- A 13.4 mm cable bundle lies in three loose turns round a robot's vertical axis and opens and closes as the robot turns ±240°. This part fences it in, so that it can't rub on motor, batteries or casting.
- Datum: the vertical axis and the underside of the base.
- It hangs from two M3 threads, 46 mm left and right of the axis, in faces 104 mm up.
- A tube of 29.2 mm comes down the axis through it.
- Floor at 5 mm.
- Room: motor from 36 mm behind the axis, batteries from about 42 mm ahead, casting walls 61 mm to each side.
- The fixed end of the bundle is tied to the wall 13 mm up, on the right, and leaves there toward the rear.
- Dry; the wires are greased. 400 a year.

Motor and batteries squeeze the coil from front and rear, but there is room to the sides. So the bell is an oval, 74 × 108 mm over its rim, which passes the motor by 1 mm. It hangs 98.5 mm deep and ends 0.5 mm above the floor, so no wire can slip under it.

Greased wires slide on the wall, which calls for acetal. A deep thin oval cup is awkward to machine but easy to mould: 2 mm wall, 1.1° draft, and a 3 mm radius round the closed end.

That end has a 31 mm hole for the tube and two screw holes. The bundle leaves by a door cut 16 mm up from the open rim. Because the door reaches the rim and its flanks lean 3°, a wedge on the core can form it without a slide. Two 3.5 mm holes for the cable tie are drilled afterwards.

CAD program (FreeCAD, mm):

```python
"""J1 bell. The J1 coil opens against its wall, clear of motor, cells and casting.

J1 is the robot's vertical axis, at x = y = 0. z = 0 is the open rim, 5.5 mm above the underside of the base; x looks forward, y to the left and z up.
"""

import math
import FreeCAD as App
import Part
from FreeCAD import Vector

DRAFT = 1.1
COVER_WALL = 2
CLEAR = {3: 3.4}
HOLLOW_25_BORE = 30
THICK_PLATE = 6
TIE_HOLE, TIE_PITCH = 3.5, 8
BELL_OUTLINE, BELL_RIM, BELL_SCREWS, BELL_TIE = [(2, -17, 37), (2, 17, 37)], 5.5, [(0, -46), (0, 46)], 7.5
J1_DECK = 98


def contour(outline, z, inset=0):
    """The outline round two equal circles, one behind the other along y."""
    (x, y0, r), (_, y1, _) = outline
    r -= inset
    a, b = Vector(x - r, y0, z), Vector(x + r, y0, z)
    c, d = Vector(x + r, y1, z), Vector(x - r, y1, z)
    return Part.Wire([
        Part.Arc(a, Vector(x, y0 - r, z), b).toShape(),
        Part.LineSegment(b, c).toShape(),
        Part.Arc(c, Vector(x, y1 + r, z), d).toShape(),
        Part.LineSegment(d, a).toShape(),
    ])


def prism(height, outline, draft, edge, inset=0):
    """An outline drawn along z; it narrows by the draft and its far edge is rounded."""
    far_inset = inset + height * math.tan(math.radians(draft))
    body = Part.makeLoft([contour(outline, 0, inset), contour(outline, height, far_inset)], True, True)
    return body.makeFillet(edge, [e for e in body.Edges if abs(e.CenterOfMass.z - height) < 0.001])


J1_PAD_LEVEL = J1_DECK + THICK_PLATE
TIE_DEPTH = 5


def tie_holes():
    """A cable tie passes through a hole on each side of the harness, which runs along x."""
    x, y, r = BELL_OUTLINE[0]
    return [Part.makeCylinder(TIE_HOLE / 2, 2 * TIE_DEPTH,
                              Vector(x, y - r - TIE_DEPTH, BELL_TIE + hand * TIE_PITCH / 2), Vector(0, 1, 0))
            for hand in (-1, 1)]


BELL_DEPTH = J1_PAD_LEVEL - BELL_RIM
BELL_EDGE = 3
BELL_DOOR = (-44, -5, -60, -30)
DOOR_HEIGHT = 16
DOOR_DRAFT = 3


def door(outline, height):
    """A gap in the wall, through which the harness leaves."""
    x0, x1, y0, y1 = outline
    sections = []
    for z in (0, height):
        i = z * math.tan(math.radians(DOOR_DRAFT))
        sections.append(Part.makePolygon([
            Vector(x0 + i, y0 + i, z), Vector(x1 - i, y0 + i, z),
            Vector(x1 - i, y1 - i, z), Vector(x0 + i, y1 - i, z),
            Vector(x0 + i, y0 + i, z)]))
    return Part.makeLoft(sections, True, True)


bell = prism(BELL_DEPTH, BELL_OUTLINE, DRAFT, BELL_EDGE)
bell = bell.cut(prism(BELL_DEPTH - COVER_WALL, BELL_OUTLINE, DRAFT, BELL_EDGE - COVER_WALL, COVER_WALL))
bell = bell.cut(door(BELL_DOOR, DOOR_HEIGHT))
bell = bell.cut(Part.makeCylinder((HOLLOW_25_BORE + 1) / 2, BELL_DEPTH))
for x, y in BELL_SCREWS:
    bell = bell.cut(Part.makeCylinder(CLEAR[3] / 2, BELL_DEPTH, Vector(x, y, 0)))
for hole in tie_holes():
    bell = bell.cut(hole)

result = bell.removeSplitter()
Part.show(result)
```
